A toy robot of 135 g swings itself forward on two of these, like a person on crutches. The datum is the crank axis, 66.5 mm above the underside of the robot's base.

- The leg turns on a 4 mm journal that circles the axis at 6 mm radius. The journal gives 3.5 mm of width.
- A fixed 4 mm pin, 20.6 below the axis and 8.75 behind it, must keep the leg from rolling away. It gives 4 mm of width.
- Once a turn the legs must lift the base clear, and once they must leave the table.
- The centre of mass is about 40 mm above the table; the robot must stand steadily while it rocks on its soles.
- The feet may sweep at most 45 mm ahead of the axis and 45 behind.
- Loads: 25 N upward, and a 10 N sideways knock at the sole.
- Coloured, for indoor use; 40,000 a year.

The journal's 3.5 mm suits 3 mm plywood with 0.5 mm of end play. It is printed in the sheet and laser-cut.

The sole lies 68 mm below the pivot. With the crank down the tilted foot reaches almost 10 mm under the base, and with the crank up it clears the table by about 4 mm. Its arcs, 400 mm radius to the toe and 90 to the heel, have their centres above the centre of mass, so the robot rocks back by itself. The foot is 54 mm long.

A 4.5 mm slot runs on the fixed pin. The pivot's distance from the pin changes by 6 mm each way, and the slot has 1.2 mm to spare at each end. It leans back 22°, because the pin lies behind the axis, and this keeps the shank near upright.

The 11.5 mm shank is too narrow for that slot, so the rear edge swells to 23.5 mm and leaves 4 mm of wood. A knock bends it there at 10 × 53/(16 × 3²/6) = 22 MPa; to be tested.

The model, in OpenSCAD:

```openscad
// Side leg. The origin is its pivot, which circles the crank axis; X points to the rear and Y up.
//
// SHAFT and GUIDE are places on the robot: Y from its face to the rear, Z up from the underside of its base.

$fn = 96;

PLY = 3;
NIB_W = 0.6;  // the stub of the bridge that holds a piece in the kit's sheet; it is cut round here
NIB_H = 0.2;
SHAFT_Y = 15;
SHAFT_Z = 66.5;
MOUNT_PITCH = 17.5;
MOUNT_DOWN = 20.6;
GUIDE_Y = SHAFT_Y + MOUNT_PITCH / 2;
GUIDE_Z = SHAFT_Z - MOUNT_DOWN;
THROW = 6;
JOURNAL_D = 4;
RUN_PLAY = 0.5;
SHANK_W = 11.5;
NIB_DOWN = 29;
SOLE_Y = 2;  // where the sole's two arcs meet
SOLE_DOWN = 68;
TOE_ARC_R = 400;  // both arcs have their centres above the centre of mass, so the robot stands on them
TOE_ARC = 4;
TIP_R = 2.8;
TIP_ARC = 175;
HEEL_ARC_R = 90;
HEEL_ARC = 14;
HEEL_R = 2.5;
HEEL_TURN = 165;
ANKLE_R = 3;
SLOT_ANGLE = 22;  // the slot leans back from the shank, with room at each end
GUIDE_SPARE = 1.2;
CALF = 12;  // the rear edge swells round the slot
CALF_TOP = 7;
CALF_L = 36;

eps = 0.01;
guide = norm([SHAFT_Y - GUIDE_Y, SHAFT_Z - GUIDE_Z]);

function polar(c, r, a) = c + r * [cos(a), sin(a)];

// points of an arc, without its first
function arc(c, r, from, to, steps = 48) =
    [for (i = [1:steps]) polar(c, r, from + (to - from) * i / steps)];

// centres of the sole's arcs and of the rounds at its ends
ball_c = [SOLE_Y, TOE_ARC_R - SOLE_DOWN];
tip_c = polar(ball_c, TOE_ARC_R - TIP_R, 270 - TOE_ARC);
rocker_c = [SOLE_Y, HEEL_ARC_R - SOLE_DOWN];
heel_c = polar(rocker_c, HEEL_ARC_R - HEEL_R, 270 + HEEL_ARC);

// the top of the foot, from each round to the shank
tip_end = polar(tip_c, TIP_R, 270 - TOE_ARC - TIP_ARC);
instep = [-SHANK_W / 2,
          tip_end.y + (-SHANK_W / 2 - tip_end.x) * tan(180 - TOE_ARC - TIP_ARC)];
heel_end = polar(heel_c, HEEL_R, HEEL_ARC + HEEL_TURN - 90);
spur = [SHANK_W / 2,
        heel_end.y + (heel_end.x - SHANK_W / 2) * tan(180 - HEEL_ARC - HEEL_TURN)];

calf_r = (pow(CALF_L / 2, 2) + pow(CALF, 2)) / (2 * CALF);
calf_c = [SHANK_W / 2 + CALF - calf_r, -CALF_TOP - CALF_L / 2];
calf_a = asin(CALF_L / 2 / calf_r);

module outline() {
    polygon(concat(
        arc(ball_c, TOE_ARC_R, 270, 270 - TOE_ARC),
        arc(tip_c, TIP_R, 270 - TOE_ARC, 270 - TOE_ARC - TIP_ARC),
        [instep, [-SHANK_W / 2, 0]],
        arc([0, 0], SHANK_W / 2, 180, 0),
        [[SHANK_W / 2, -CALF_TOP]],
        arc(calf_c, calf_r, calf_a, -calf_a),
        [spur, heel_end],
        arc(heel_c, HEEL_R, HEEL_ARC + HEEL_TURN - 90, HEEL_ARC - 90),
        arc(rocker_c, HEEL_ARC_R, 270 + HEEL_ARC, 270)
    ));
}

module slot(length, d) {
    hull()
        for (x = [-length / 2, length / 2])
            translate([x, 0]) circle(d = d);
}

module side() {
    difference() {
        union() {
            // round the inner corners at the ankle and the calf
            offset(r = -ANKLE_R) offset(delta = ANKLE_R) outline();
            translate([-SHANK_W / 2, -NIB_DOWN])
                square([2 * NIB_H, NIB_W], center = true);
        }
        circle(d = JOURNAL_D + RUN_PLAY);  // pivot
        rotate(SLOT_ANGLE - 90) translate([guide, 0])  // guide slot
            slot(2 * (THROW + GUIDE_SPARE), JOURNAL_D + RUN_PLAY);
    }
}

linear_extrude(height = PLY) side();
```
